This is the outer skin of a curved fixed guard beside a moulding machine's clamp. It lies on two 6 mm ribs whose outer edges follow a radius of 3,798 mm; the arc's centre is 2,100 mm above the floor, and the ribs run from 912 to 1,948 mm. Measured along the machine from the guard's end, the first rib fills 0 to 6 mm, and the second has its middle at 1,138 mm and is shared with the next skin. A beam closes the guard's top at 1,988 mm. A sliding gate passes 6 mm outside the finished surface, so nothing may stand proud. People may lean on it. The yearly need is 240.

With a gate passing 6 mm away, screw heads are out of the question, so the sheet is welded to the ribs from behind and has no holes. I use 2 mm DC01, cut by laser and rolled to an outer radius of 3,800 mm.

The curve is slight: springing a flat sheet onto it would cause only 210,000 × 2 / 7,600 = 55 N/mm². I still roll it first, so that it lies on the ribs without force while it is welded.

It is 1,136 mm long, 1 mm short of the seam at each end. That leaves a 2 mm joint on the shared rib, with 2 mm of rib under each sheet. In height it runs from 894 to 1,988 mm, past the ribs' feet and up to the top of the beam.

CAD program (CadQuery, mm):

```python
"""Long cover skin.

x = 0 is midway between its two seams, so the guard's end lies at x = -569; y = 0 is the machine's axis, z = 0 the floor.
"""

import math
import cadquery as cq

TAIL_X = -3400  # clamp end

SKIN_T = 2
BOW_Z = 2100  # height of the centre about which covers and gates are curved
COVER_Y, COVER_R, COVER_FOOT, COVER_TOP = 862, 3800, 894, 1988
COVER_SEAMS = (TAIL_X + SKIN_T, -2260, -1400)


def bowed(y, radius, behind, thickness, z0, z1):
    """A curved strip that lies `behind` the outer face; its ends are square to the strip."""
    foot, top = (math.asin((BOW_Z - z) / radius) for z in (z0, z1))
    middle = (foot + top) / 2
    outer = radius - behind
    inner = outer - thickness

    def point(r, angle):
        return radius - y - r * math.cos(angle), BOW_Z - r * math.sin(angle)

    return (
        cq.Workplane("YZ")
        .moveTo(*point(outer, foot))
        .threePointArc(point(outer, middle), point(outer, top))
        .lineTo(*point(inner, top))
        .threePointArc(point(inner, middle), point(inner, foot))
        .close()
    )


length = COVER_SEAMS[1] - COVER_SEAMS[0]

skin = (
    bowed(COVER_Y, COVER_R, 0, SKIN_T, COVER_FOOT, COVER_TOP)
    .extrude(length - 2)
    .translate((1 - length / 2, 0, 0))
)

result = skin
```
